Inner half of a toy robot's left shoe; it closes over pins and rollers already laid in the outer half.

- Datum: seam z 0, this half toward −z; x rearward, y above the floor.
- 2 × 30 mm steel pins, centred on the seam. Roller axles (−17, 6), (19, 6); pawl pins (−9, 13.5), (27, 13.5); ankle pins (−18, 20), (3.5, 20). Axles and pawl pins may turn; ankle pins should not.
- Parts on them end at z −7.5, −1.3 and −3 respectively.
- Rollers are 12 mm and must touch the floor.
- Two links, 3.8 mm thick, enter from above and swing 8° each way.
- Leg shell: two 3 mm pegs at (−2, 10.3) and (11, 10.3) enter the shoe's side.
- Screws ST2.2 from this side at (−29.5, 9) and (32, 8), into 4.8 mm bosses of the outer half, which reach past the seam to z −1.5 and need seats here.
- The other shoe's seam is 47 mm away.
- A child may pull the shoe with 60 N. Mould opens along z. 200,000 a year.

Six pins have to be caught at once when the shoe closes, so each has a blind seat with a lead-in, moulded on a post from the side wall. The posts end 0.15 mm short of the rollers, pawls and links and so keep them in place without washers. Seats for the ankle pins close to 1.95 mm and grip; the others are 2.1 mm.

The shell is black ABS, tough enough for a toy's foot, with 1.6 mm walls and a 0.8 mm radius where sole meets side. Its sole is 1 mm above the floor, so only the rollers touch. Roller windows and link slot are open to the seam, and a two-plate mould can form them. The windows' flanks lean 3° where its halves shut.

The half is 18.8 mm deep, which leaves 9.4 mm between the two shoes. Screw wells at toe and heel hold the halves together beyond the outermost pins. Two 3.15 mm holes take the leg shell's pegs, so the leg travels with the shoe.

The part in FreeCAD (millimetres):

```python
"""Left shoe inner."""

import math
import FreeCAD as App
import Part
from FreeCAD import Vector

DRAFT, RIB_DRAFT, SHUT_DRAFT = 1.0, 0.5, 3.0  # the last where the halves of a mould shut on each other
WALL = 1.6
INSIDE_R = 0.8
STEP = 0.5
PLAY = 0.15
FAR = 45  # beyond the skin of any half shell
CLEAR_D, BOSS_D, WELL_D, WELL_TUBE_D, WELL_FLOOR, SPIGOT = 2.4, 4.8, 4.7, 7.2, 1.6, 1.2
PIN_SEAT = 2.1
FOOT_PIN_L = 30
PIN_END_PLAY = 0.25
TIGHT_SEAT = 1.95
HIP = (-18, 90)
STAY_GAP = 21.5
LINK_L = 70
STAY_HIP = (HIP[0] + STAY_GAP, HIP[1])
LINK_T = 3.8
LINK_HUB_HALF = 3
SOLE_Y = 1
TOE_WELT_Y = 13.6
HEEL_WELT_Y = 19
WELT_W = 1
ANKLES = [(x, y - LINK_L) for x, y in (HIP, STAY_HIP)]
ANKLE_SLOT, SEAT_D = (-18, 9.5), 4.4
SHOE_SCREWS, SHOE_JOINT_Z = [(-29.5, 9), (32, 8)], -1.5
TREAD_D = 12
TREAD_Z = (2.2, 7.2)
AXLES = [(-17, TREAD_D / 2), (19, TREAD_D / 2)]
PAWL_AT = (8, 7.5)
PAWL_T = 2.6
LEG_PEGS, LEG_PEG_D, LEG_PEG_Z = [(-2, 10.3), (11, 10.3)], 3, 16.6
ANKLE_DISC = (6, 17.5)
FULL = (5, 2.4, 5.5, 2.6)
# height, rear and front end, depth, share of the fullness
ROWS = [(SOLE_Y, -40, 39, 18.8, 1), (13, -39.5, 38.5, 18.3, 1), (19.5, -35.5, 36.8, 17.3, 0.9), (26, -27, 29.5, 14.2, 0.7), (29.5, -19.5, 21, 9, 0.5)]


def slope(degrees):
    return math.tan(math.radians(degrees))


def pad(at, w, h):
    return at[0] - w / 2, at[0] + w / 2, at[1] - h / 2, at[1] + h / 2


def prism(sides, z0, z1, draft=RIB_DRAFT):
    """An outline drawn from z0 to z1. It narrows by the draft, or widens if that is negative."""
    x0, x1, y0, y1 = sides
    wires = []
    for z, d in ((z0, 0), (z1, abs(z1 - z0) * slope(draft))):
        corners = [(x0 + d, y0 + d), (x1 - d, y0 + d), (x1 - d, y1 - d), (x0 + d, y1 - d), (x0 + d, y0 + d)]
        wires.append(Part.makePolygon([Vector(x, y, z) for x, y in corners]))
    return Part.makeLoft(wires, True, True)


def spun(points, at=(0, 0)):
    """A solid of revolution about Z from corners (radius, z)."""
    corners = [Vector(r, 0, z) for r, z in points]
    solid = Part.Face(Part.makePolygon(corners + corners[:1])).revolve(Vector(0, 0, 0), Vector(0, 0, 1), 360)
    if solid.Volume < 0:
        solid.reverse()
    solid.rotate(Vector(0, 0, 0), Vector(0, 0, 1), 127)
    solid.translate(Vector(at[0], at[1], 0))
    return solid


def pin(at, d, z0, z1, draft=RIB_DRAFT):
    """A round pin of the diameter d at z0, drafted like a prism."""
    end = d / 2 - abs(z1 - z0) * slope(draft)
    return spun([(0, z0), (d / 2, z0), (end, z1), (0, z1)], at)


def between(rows, k, t):
    """The row at the share t of the way from row k to the next, on curves that pass through all rows and never overshoot."""
    steps = [stride(a, b) for a, b in zip(rows, rows[1:])]
    rates = [[(v - u) / h for u, v in zip(a, b)] for a, b, h in zip(rows, rows[1:], steps)]
    slopes = [rates[0], *([2 * p * q / (p + q) if p * q > 0 else 0 for p, q in zip(a, b)] for a, b in zip(rates, rates[1:])), rates[-1]]
    return [(1 + 2 * t) * (1 - t) ** 2 * a + t * (1 - t) ** 2 * steps[k] * p + t * t * (3 - 2 * t) * b + t * t * (t - 1) * steps[k] * q
            for a, b, p, q in zip(rows[k], rows[k + 1], slopes[k], slopes[k + 1])]


def stride(a, b):
    """The distance between two rows."""
    return math.hypot(b[0] - a[0], max(abs(v - u) for u, v in zip(a[1:4], b[1:4])))


def running(steps):
    """The running total of steps, from 0."""
    totals = [0]
    for step in steps:
        totals.append(totals[-1] + step)
    return totals


def blend(rows, keys, key):
    """The row at a key, on the straight line between its neighbours."""
    k = min(max(sum(place <= key for place in keys) - 1, 0), len(rows) - 2)
    return [u + (v - u) * (key - keys[k]) / (keys[k + 1] - keys[k]) for u, v in zip(rows[k], rows[k + 1])]


def fine_rows(inset):
    """Close rows of the form, drawn in by inset square to its skin, and their places."""
    rows = [between(ROWS, k, i / 16) for k in range(len(ROWS) - 1) for i in range(16)] + [ROWS[-1]]
    places = [row[0] for row in rows]
    pick = min if inset > 0 else max
    moved = [t + inset * (1 - 2 * (t - places[0]) / (places[-1] - places[0])) for t in places]
    angles = [math.radians(a) for a in range(-90, 91, 5)]

    def drawn_in(t):
        ball = [(blend(rows, places, t + inset * math.sin(a)), inset * math.cos(a)) for a in angles]
        return [t, *(way * pick(way * row[i] - across for row, across in ball) for i, way in ((1, -1), (2, 1), (3, 1))), blend(rows, places, t)[4]]

    return [drawn_in(t) for t in moved], moved


def spline(points, ways):
    """A smooth cubic curve through points at even parameters, with the given derivatives at its ends."""
    n = len(points) - 1
    first, last = points[0] + ways[0] * (1 / 3), points[-1] - ways[1] * (1 / 3)
    main = [7 / 12] + [2 / 3] * (n - 3) + [7 / 12]
    right = points[1:-1]
    right[0] = right[0] - first * 0.25
    right[-1] = right[-1] - last * 0.25
    for k in range(1, n - 1):
        factor = 1 / (6 * main[k - 1])
        main[k] -= factor / 6
        right[k] = right[k] - right[k - 1] * factor
    poles = [right[-1] * (1 / main[-1])]
    for k in reversed(range(n - 2)):
        poles = [(right[k] - poles[0] * (1 / 6)) * (1 / main[k])] + poles
    curve = Part.BSplineCurve()
    curve.buildFromPolesMultsKnots([points[0], first] + poles + [last, points[-1]], [4] + [1] * (n - 1) + [4], [float(k) for k in range(n + 1)], False, 3)
    return curve


def skin(inset=0.0, count=15):
    """The smooth half body of the form on one side of its parting, drawn in by inset, with draft all round."""
    rows, places = fine_rows(inset)
    run = running(stride(a, b) for a, b in zip(rows, rows[1:]))
    past = 0.6 + 0.1 * inset
    wires = []
    for i in range(count):
        t = blend(rows, run, run[-1] * i / (count - 1))[0]
        _, low, high, deep, share = blend(rows, places, t)
        middle, half = (high + low) / 2, (high - low) / 2
        tilt = slope(DRAFT) * (1 - 2 * (t - places[0]) / (places[-1] - places[0]))
        powers = [2 + (n - 2) * share for n in FULL]
        curve = []
        for k in range(241):
            c, s = -math.cos(math.pi * k / 240), math.sin(math.pi * k / 240)
            p, q = powers[:2] if c < 0 else powers[2:]
            v = (deep + past) * (s if 0 < k < 240 else 0) ** (2 / q) - past
            curve.append((middle + (half - slope(DRAFT) * v) * math.copysign(abs(c) ** (2 / p), c), v))
        lengths = running(math.dist(a, b) for a, b in zip(curve, curve[1:]))
        points = [Vector(u, t + tilt * v, -v) for u, v in (blend(curve, lengths, lengths[-1] * k / 12) for k in range(13))]
        ways = []
        for way in (1, -1):
            direction = Vector(slope(2 * DRAFT), tilt * way, -way)
            direction.normalize()
            ways.append(direction * (lengths[-1] / 12))
        wires.append(Part.Wire([spline(points, ways).toShape(), Part.LineSegment(points[-1], points[0]).toShape()]))
    return Part.makeLoft(wires, True, False, False, 8)


def coved(room):
    """A room with its corners rounded round the sole; those on the parting stay."""
    edges = [e for e in room.Edges if e.CenterOfMass.y < SOLE_Y + WALL + 1 and e.CenterOfMass.z < -2 * INSIDE_R]
    return room.makeFillet(INSIDE_R, edges)


def well_tube(at, z):
    """The tube round a screw well; its end takes the boss that ends at z."""
    return pin(at, WELL_TUBE_D, z + SPIGOT, -FAR, -RIB_DRAFT)


def well(at, z):
    """The boss's seat with its lead-in, the screw's hole and the well for its head."""
    seat, mouth = BOSS_D / 2 + 0.1, SPIGOT + 0.1
    steps = [(0, -mouth), (seat + 0.3, -mouth), (seat, 0.4 - mouth), (seat, 0), (CLEAR_D / 2, 0), (CLEAR_D / 2, WELL_FLOOR), (WELL_D / 2, WELL_FLOOR),
             (WELL_D / 2 + FAR * slope(RIB_DRAFT), FAR), (0, FAR)]
    return spun([(r, z - h) for r, h in steps], at)


def pin_seat(at, mouth, end, d):
    """A blind seat that closes in to the diameter d at the end of a steel pin, with its lead-in."""
    r = d / 2 + abs(end - mouth) * slope(RIB_DRAFT)
    return spun([(0, mouth), (r + 0.2, mouth), (r, mouth - 0.3), (d / 2, end - PIN_END_PLAY), (0, end - PIN_END_PLAY)], at)


def pawl_pins():
    return [(x + PAWL_AT[0], y + PAWL_AT[1]) for x, y in AXLES]


def shoe_openings():
    """The windows for the rollers and the slot for the links, open to the parting."""
    windows = [prism((x - TREAD_D / 2 - 0.5, x + TREAD_D / 2 + 0.5, -2, SOLE_Y + WALL + 1), 2, -(TREAD_Z[1] + 0.4), SHUT_DRAFT) for x, _ in AXLES]
    return [*windows, prism((*ANKLE_SLOT, 26, 34), 2, -(LINK_T / 2 + 0.8), DRAFT)]


def shoe_half():
    """The inner half of the left shoe."""
    seats = [(at, z + PLAY) for places, z in ((AXLES, TREAD_Z[1] + 0.3), (pawl_pins(), PAWL_T / 2), (ANKLES, LINK_HUB_HALF)) for at in places]
    inside = [pin(at, SEAT_D, -z, -FAR, -RIB_DRAFT) for at, z in seats]
    inside += [well_tube(at, SHOE_JOINT_Z) for at in SHOE_SCREWS]
    welts = [pad((ANKLE_DISC[0] + way * FAR / 2, y), FAR - 1, WELT_W) for way, y in ((-1, TOE_WELT_Y), (1, HEEL_WELT_Y))]

    half = skin()
    recessed = skin(STEP)
    for sides in welts:
        half = half.cut(prism(sides, 2, -FAR, -RIB_DRAFT).cut(recessed))

    # The room on the other side of the parting
    half = half.cut(Part.makeBox(152, 202, 12, Vector(-76, -61, 0)))

    # The inside of the half shell, less its bosses
    room = coved(skin(WALL))
    for feature in inside:
        room = room.cut(feature)
    half = half.cut(room)

    openings = shoe_openings()
    openings += [pin_seat(at, -z, -FOOT_PIN_L / 2, TIGHT_SEAT if at in ANKLES else PIN_SEAT) for at, z in seats]
    openings += [pin(at, LEG_PEG_D + PLAY, -(LEG_PEG_Z - 0.8), -FAR, 0) for at in LEG_PEGS]
    openings += [well(at, SHOE_JOINT_Z) for at in SHOE_SCREWS]
    for opening in openings:
        half = half.cut(opening)
    return half


result = shoe_half()
Part.show(result)
```
